The head guides both jaws of a pneumatic gripper and turns with the swivel plate under it. From that plate's top and the axis: the plate is 42 × 24 mm, with M2.5 threads at (±17.5, ±8.75) and 2.5 mm dowels standing 4 high at (±12, −8). A ring nut 20.7 across reaches up to 5, and a rod bush on it is 17.5 across to 6.5, then 10 across to 9.7. The jaws slide 4 mm each along X. Their T section is 10.94 × 5.94 under a 6.5 neck, with its underside at 11.53; closed, they span X 2.5 to 25.5. A wedge between them, 24 long and 6.5 wide, rises 5 from a height of 10.2. A cover with M2.5 screws at Y ±7 lies on top, at 23. Each jaw may be pulled up with 300 N. The slides are regreased in place. 800 a year.

The T-slot decides the part. It is 11 × 6 mm, for 0.06 mm of play, under a 6.8 mm neck. Above the plate the head lengthens from 42 to 50 mm, so an open jaw is still guided over 18.5 mm. The roof over the slot is 5.5 mm thick, and each lip carries 150 N of a jaw's pull.

I mill it from 7075 for its strength in these lips, and hard-anodise it as a running surface for steel jaws.

The wedge's pocket is 29 mm long, so that its 2.6 mm corner radii clear the wedge. A stepped bore from below takes ring nut and bush.

Four screws go down 5 mm counterbores midway between slot and outer face, which leaves 0.75 mm of wall to each. One dowel enters a hole, the other a 3 mm slot, so an error in their distance doesn't bind. A grease nipple is pressed into the rear.

CAD program (build123d, mm):

```python
"""Head. The gripper housing: a T-slot for the jaws, over the wedge's pocket."""

import math
from build123d import *

PLAY = 0.04  # of a slip fit; here it widens the dowel slot
LEAD = 0.3  # lead-in chamfer
TIGHT = 0.02  # dowel holes are reamed so much under to hold a pin, and so much over to slip on it
DRILL_POINT = 140
PITCH = {2.5: 0.45, 3: 0.5, 4: 0.7, 5: 0.8, 12: 1, 14: 1, 20: 1}
CLEARANCE = {2.5: 2.9, 3: 3.4}  # ISO 273
WIDTH = 42
SCREW_X = 17.5
DOWEL, DOWEL_IN = 2.5, 4
DOWEL_SLOT_L, DOWEL_SLOT_W, DOWEL_SLOT_DEPTH = 3, DOWEL + PLAY, DOWEL_IN + 0.3  # of two dowels, one slips into a hole and the other into a slot that points at it
LOCATING, LOCATING_DEPTH = 3, 4  # reamed 3 H7
NUT_H = 5
HEAD_DEPTH = 24
HEAD_SCREW_Y = 8.75  # midway between the T-slot and the head's face
HEAD_DOWELS = [(12, -8), (-12, -8)]  # the head fits one way round only
HEAD_H = 23
HEAD_STEP = 7
HEAD_L = 50
HEAD_R = 1
HEAD_CORNER = 1.2
SLOT_W, SLOT_Z, SLOT_H, SLOT_NECK = 11, 11.5, 6, 6.8
POCKET_L, POCKET_Z, POCKET_R = 29, 9.8, 2.6  # room for the wedge
END_NOTCH_W, END_NOTCH_X = 5, 22
HEAD_CAP, HEAD_CAP_Z = 5, 4
CROSS_CAP, CROSS_CAP_DEPTH, HEAD_LOCATING_X = 5.5, 15, 12.5  # cross holes, in which the head screws show, and two holes 3 H7
GREASE_Z, PURGE_X, PLUG_HEAD_D, PLUG_HEAD_H = 15, 4, 5.4, 1.2
NIPPLE_D, NIPPLE_L, NIPPLE_SUNK, GREASE_HOLE = 3.5, 4, 0.3, 2
NUT_BORE = 21
BUSH_FLANGE_D = 17.5
BUSH_FLANGE_H = 1.5
BUSH_D = 10
HEAD_BORES = ((NUT_BORE, NUT_H + 0.1), (BUSH_FLANGE_D + 0.5, NUT_H + BUSH_FLANGE_H + 0.1), (BUSH_D, POCKET_Z))
COVER_SCREW_Y = 7
COVER_THREAD = 4.6
FINGER_X = 42
AXIS_HEIGHT = FINGER_X
SIDES = (1, -1)


def tapped(d, depth):
    """The steps of a blind tapped hole."""
    return (d, depth), (d - PITCH[d], depth + 2 * PITCH[d])


def reamed(d, depth):
    """The steps of a blind reamed hole."""
    return (d, depth), (round(d - 0.2, 1), depth + 0.6)


def facing(x, y, z, way):
    """A place on a face whose outward normal is way; its local Y runs up a side face."""
    across = {"+X": (0, 1, 0), "-X": (0, -1, 0), "+Y": (-1, 0, 0), "-Y": (1, 0, 0), "+Z": (1, 0, 0), "-Z": (1, 0, 0)}[way]
    normal = tuple(int(way[0] + "1") * (axis == way[1]) for axis in "XYZ")
    return Plane((x, y, z), x_dir=across, z_dir=normal).location


def chamfered(profile):
    """The corners (diameter, z) of a turned profile; a third number chamfers that corner."""
    corners = []
    for k, (d, z, *edge) in enumerate(profile):
        if not edge:
            corners.append((d, z))
            continue
        for other in (profile[k - 1], profile[(k + 1) % len(profile)]):
            part = edge[0] / math.hypot((other[0] - d) / 2, other[1] - z)
            corners.append((d + (other[0] - d) * part, z + (other[1] - z) * part))
    return corners


def section(profile):
    """The half section of a turned profile."""
    return Face(Wire.make_polygon([(d / 2, 0, z) for d, z in chamfered(profile)]))


class Drilled(BasePartObject):
    """A stepped hole into the face at each location: (diameter, depth) of each step."""

    def __init__(self, *steps, lead=0, point=True):
        profile, top = [(0, 0)], 0
        if lead:
            profile, top = profile + [(steps[0][0] + 2 * lead, 0)], lead
        for d, depth in steps:
            profile += [(d, -top), (d, -depth)]
            top = depth
        tip = point * steps[-1][0] / 2 / math.tan(math.radians(DRILL_POINT / 2))
        super().__init__(Solid.revolve(section(profile + [(0, -top - tip)]), 360, Axis.Z), mode=Mode.SUBTRACT)


ON_FLOOR = (Align.CENTER, Align.CENTER, Align.MIN)
HEAD_SCREWS = [(sx * SCREW_X, sy * HEAD_SCREW_Y) for sx in SIDES for sy in SIDES]
DOWEL_FREE = reamed(DOWEL + TIGHT, DOWEL_SLOT_DEPTH)
LOCATING_HOLE = reamed(LOCATING, LOCATING_DEPTH)
NIPPLE_SEAT = reamed(NIPPLE_D - 0.03, NIPPLE_L + NIPPLE_SUNK)


def dowel_slot(x, y):
    """The room of a slot along X in a piece's underside, with its lead-in; it takes up the error in two dowels' distance."""
    with BuildPart() as slot:
        with BuildSketch(Plane((x, y, 0))):
            SlotOverall(DOWEL_SLOT_L, DOWEL_SLOT_W)
        extrude(amount=DOWEL_SLOT_DEPTH)
        with BuildSketch(Plane((x, y, 0))):
            SlotOverall(DOWEL_SLOT_L + 2 * LEAD, DOWEL_SLOT_W + 2 * LEAD)
        extrude(amount=LEAD, taper=45)
    return slot.part


def point(z, x=0, y=0):
    return [-z, y, x + AXIS_HEIGHT]


with BuildPart() as head:
    with BuildSketch(Plane.XY.offset(HEAD_STEP)):
        RectangleRounded(HEAD_L, HEAD_DEPTH, HEAD_CORNER)
    extrude(amount=HEAD_H - HEAD_STEP)
    fillet(head.faces().sort_by(Axis.Z)[-1].edges(), HEAD_R)
    Box(WIDTH, HEAD_DEPTH, HEAD_STEP, align=ON_FLOOR)
    with BuildSketch(Plane.YZ):
        with Locations((0, SLOT_Z)):
            Rectangle(SLOT_W, SLOT_H, align=(Align.CENTER, Align.MIN))
            Rectangle(SLOT_NECK, HEAD_H, align=(Align.CENTER, Align.MIN))
    extrude(amount=HEAD_L, both=True, mode=Mode.SUBTRACT)
    with BuildSketch(Plane.XY.offset(POCKET_Z)):
        RectangleRounded(POCKET_L, SLOT_NECK, POCKET_R)
    extrude(amount=SLOT_Z - POCKET_Z, mode=Mode.SUBTRACT)
    with BuildSketch(Plane.XY.offset(HEAD_STEP)):
        with GridLocations(HEAD_L, 0, 2, 1):
            SlotOverall(HEAD_L - 2 * END_NOTCH_X, END_NOTCH_W)
    extrude(amount=SLOT_Z - HEAD_STEP, mode=Mode.SUBTRACT)
    with Locations(facing(0, 0, 0, "-Z")):
        Drilled(*HEAD_BORES, lead=0.5, point=False)
    with Locations(facing(0, 0, HEAD_BORES[1][1], "-Z")):
        Drilled((BUSH_D, 1), lead=LEAD, point=False)
    with Locations(*[(x, y, HEAD_H) for x, y in HEAD_SCREWS]):
        Drilled((HEAD_CAP, HEAD_H - HEAD_CAP_Z), (CLEARANCE[2.5], HEAD_H), point=False)
    with Locations(facing(*HEAD_DOWELS[0], 0, "-Z")):
        Drilled(*DOWEL_FREE, lead=LEAD)
    add(dowel_slot(*HEAD_DOWELS[1]), mode=Mode.SUBTRACT)
    with Locations(*[(0, side * COVER_SCREW_Y, HEAD_H) for side in SIDES]):
        Drilled(*tapped(2.5, COVER_THREAD), lead=LEAD)
    for side in SIDES:
        with Locations(facing(side * SCREW_X, -HEAD_DEPTH / 2, HEAD_STEP, "-Y")):
            Drilled((CROSS_CAP, CROSS_CAP_DEPTH), (CLEARANCE[3], HEAD_DEPTH), point=False)
        with Locations(facing(side * HEAD_LOCATING_X, HEAD_DEPTH / 2, HEAD_STEP, "+Y")):
            Drilled(*LOCATING_HOLE, lead=0.2)
    # Purge air port and second grease hole in front, grease nipple at the rear.
    with Locations(facing(-PURGE_X, -HEAD_DEPTH / 2, GREASE_Z, "-Y")):
        Drilled((PLUG_HEAD_D + 0.1, PLUG_HEAD_H), (3, HEAD_DEPTH / 2), point=False)
    with Locations(facing(PURGE_X, -HEAD_DEPTH / 2, GREASE_Z, "-Y")):
        Drilled((3, HEAD_DEPTH / 2), point=False)
    with Locations(facing(0, HEAD_DEPTH / 2, GREASE_Z, "+Y")):
        Drilled(*NIPPLE_SEAT, (GREASE_HOLE, HEAD_DEPTH / 2), lead=0.2, point=False)

result = head.part
```
